This is the upper of two frames that hold the six legs of a small indoor walking robot. 500 are needed a year.

Datum: the frame's centre, with the front toward −y.
- Leg pivots: M3 screws standing down at (±66, ±76) and (±103, 0). A hard landing pushes up with 13 N at any one of them.
- Two side walls below, of sheet 4.6 to 5.4 mm thick, at x = ±41: tabs 8 mm wide at y = ±9, M3 screws at y = ±21.
- Deck on top: M3 screws at x = ±51, y = 0 and ±10.5. It is 75 by 58 mm in the middle, with wings 110 by 29 mm that take the screws.
- Head mount on top: M3 screws at y = −41, x = 0 and ±10.5. Users may want it at the rear instead.
- Controller below: two plugs at (0, −17) and (22.5, −17) go in from above. Pairs of terminal screws, 3.5 mm apart and centred at x = 0 and ±14, y = −33 need a screwdriver.
- A sensor plug, 8.7 by 3.9 mm, must pass down near the terminals.

Everything meets this frame in one plane, so a flat plate does the job: 5 mm acrylic, laser-cut, with no tooling.

Six arms reach the pivots. Each is an open triangle, because two struts spread at the root are stiffer sideways than one bar of the same area. The struts are about 5 mm wide. A 13 N landing at a middle pivot, 45 mm from the window's inner edge, gives 13 × 45 = 585 N mm on two 5 by 5 mm sections, or 14 MPa. Acrylic takes that briefly.

A 64 by 50 mm opening under the deck lets the head's two plugs in. Three slots of 11 by 5 mm over the terminals admit a screwdriver, and the sensor's plug fits through one. Wall slots are 5.5 mm wide for the thickest sheet. All screw holes are 3.6 mm, so nothing needs drilling. The head mount's three holes are repeated at the rear, and there are eight spare holes.

The part in FreeCAD (millimetres):

```python
"""Upper frame."""

from math import acos, atan2, cos, degrees, dist, radians, sin, tan

import FreeCAD as App
import Part
from FreeCAD import Vector

T, SHEET_TOL = 5, 0.4  # cast acrylic, for every plate; it comes 4.6 to 5.4 thick
PLAY = 0.3  # between cut faces, and round a bought part
SLOT = T + SHEET_TOL + 0.1  # takes the thickest sheet
SCREW_HOLE = 3.6  # clears M3, and is wide enough for the laser
CORNER_HIP, SIDE_HIP = (66, 76), (103, 0)
ROOT_END, ROOT_SIDE = (0, 42), (51, 22)  # where the edges of neighbouring arms meet
ROOT_END_R = 50
ROOT_SIDE_R = 8
TIP_R = 4
CORNER_WINDOW = [(64, 73.5), (49.5, 34), (25, 51)]
SIDE_WINDOW = [(100, 0), (58, 14.5), (58, -14.5)]
SPARE_HOLES = [(20, 44), (49, 28)]
WALL_X = 41
WALL_SCREW = 21
WALL_TAB = 8
WALL_TAB_Y = 9
DECK_SCREW_X = 51
BOLT_PITCH = 10.5
MOUNT_BOLT_Y = 41
TERMINAL_XS = (-14, 0, 14)
TERMINAL_Y = -33
DRIVER_SLOT = (11, 5)  # in the upper frame over each terminal block; the sensor's plug passes it too
LEGS = {
    "RF": ((-CORNER_HIP[0], -CORNER_HIP[1]), 226, 92),
    "RM": ((-SIDE_HIP[0], 0), 172, 96),
    "RB": ((-CORNER_HIP[0], CORNER_HIP[1]), 125, 97),
    "LF": ((CORNER_HIP[0], -CORNER_HIP[1]), 265, 104),
    "LM": ((SIDE_HIP[0], 0), -30, 82),
    "LB": ((CORNER_HIP[0], CORNER_HIP[1]), 50, 97),
}


def polar(centre, radius, angle):
    return centre[0] + radius * cos(radians(angle)), centre[1] + radius * sin(radians(angle))


def bearing(start, end=None):
    """Direction from start to end, or from the origin to start."""
    start, end = (start, end) if end else ((0, 0), start)
    return degrees(atan2(end[1] - start[1], end[0] - start[0]))


def four(x, y):
    return [(x, y), (-x, y), (-x, -y), (x, -y)]


def corner_arc(before, corner, after, radius):
    """Start, middle and end of the arc that rounds a corner."""
    u = (before - corner).normalize()
    v = (after - corner).normalize()
    half = u.getAngle(v) / 2
    middle = (u + v).normalize() * (radius / sin(half) - radius)
    reach = radius / tan(half)
    return corner + u * reach, corner + middle, corner + v * reach


def plate(arcs):
    """A plate bounded by these arcs and the straight lines between them."""
    edges = []
    for arc, following in zip(arcs, arcs[1:] + arcs[:1]):
        edges.append(Part.Arc(*arc).toShape())
        edges.append(Part.makeLine(arc[2], following[0]))
    return Part.Face(Part.Wire(edges)).extrude(Vector(0, 0, T))


def rounded_polygon(points, radii):
    points = [Vector(x, y, 0) for x, y in points]
    return plate([
        corner_arc(points[i - 1], points[i], points[(i + 1) % len(points)], radius)
        for i, radius in enumerate(radii)
    ])


def rounded_rectangle(length, width, radius, x=0, y=0):
    points = [(x + dx, y + dy) for dx, dy in four(length / 2, width / 2)]
    return rounded_polygon(points, [radius] * 4)


def screw_hole(x, y):
    return Part.makeCylinder(SCREW_HOLE / 2, T, Vector(x, y, 0))


def frame_outline(window_radius):
    """Six open triangular arms, with the slots and screw holes of the side walls."""
    roots = [(0, -ROOT_END[1]), (ROOT_SIDE[0], -ROOT_SIDE[1]), ROOT_SIDE, ROOT_END, (-ROOT_SIDE[0], ROOT_SIDE[1]), (-ROOT_SIDE[0], -ROOT_SIDE[1])]
    root_radii = [ROOT_END_R, ROOT_SIDE_R, ROOT_SIDE_R] * 2
    hips = [LEGS[leg][0] for leg in ("LF", "LM", "LB", "RB", "RM", "RF")]
    windows = [*zip(*(four(*point) for point in CORNER_WINDOW)), SIDE_WINDOW, [(-x, y) for x, y in SIDE_WINDOW]]

    tips = []
    for start, hip, end in zip(roots, hips, roots[1:] + roots[:1]):
        first = polar(hip, TIP_R, bearing(hip, start) + degrees(acos(TIP_R / dist(hip, start))))
        last = polar(hip, TIP_R, bearing(hip, end) - degrees(acos(TIP_R / dist(hip, end))))
        tips.append([Vector(x, y, 0) for x, y in (first, polar(hip, TIP_R, bearing(hip)), last)])

    arcs = []
    for i, (root, radius) in enumerate(zip(roots, root_radii)):
        arcs.append(corner_arc(tips[i - 1][2], Vector(root[0], root[1], 0), tips[i][0], radius))
        arcs.append(tips[i])

    openings = [rounded_polygon(window, [window_radius, 2, 2]) for window in windows]
    width = WALL_TAB + PLAY
    for x, y in four(WALL_X, WALL_TAB_Y):
        openings.append(Part.makeBox(SLOT, width, T, Vector(x - SLOT / 2, y - width / 2, 0)))
    openings += [screw_hole(*point) for point in four(WALL_X, WALL_SCREW)]
    return plate(arcs).cut(openings)


DECK_SCREWS = [(s * DECK_SCREW_X, k * BOLT_PITCH) for s in (-1, 1) for k in (-1, 0, 1)]
MOUNT_SCREWS = [(k * BOLT_PITCH, -MOUNT_BOLT_Y) for k in (-1, 0, 1)]
HIP_AXES = [hip for hip, _, _ in LEGS.values()]

openings = [rounded_rectangle(64, 50, 16)]  # under the deck
openings += [rounded_rectangle(*DRIVER_SLOT, 1, x, TERMINAL_Y) for x in TERMINAL_XS]
# the rear takes the head mount as well as the front
for point in [*HIP_AXES, *DECK_SCREWS, *MOUNT_SCREWS, *[(x, -y) for x, y in MOUNT_SCREWS]]:
    openings.append(screw_hole(*point))
openings += [screw_hole(*point) for hole in SPARE_HOLES for point in four(*hole)]

result = frame_outline(window_radius=3.5).cut(openings)
Part.show(result)
```
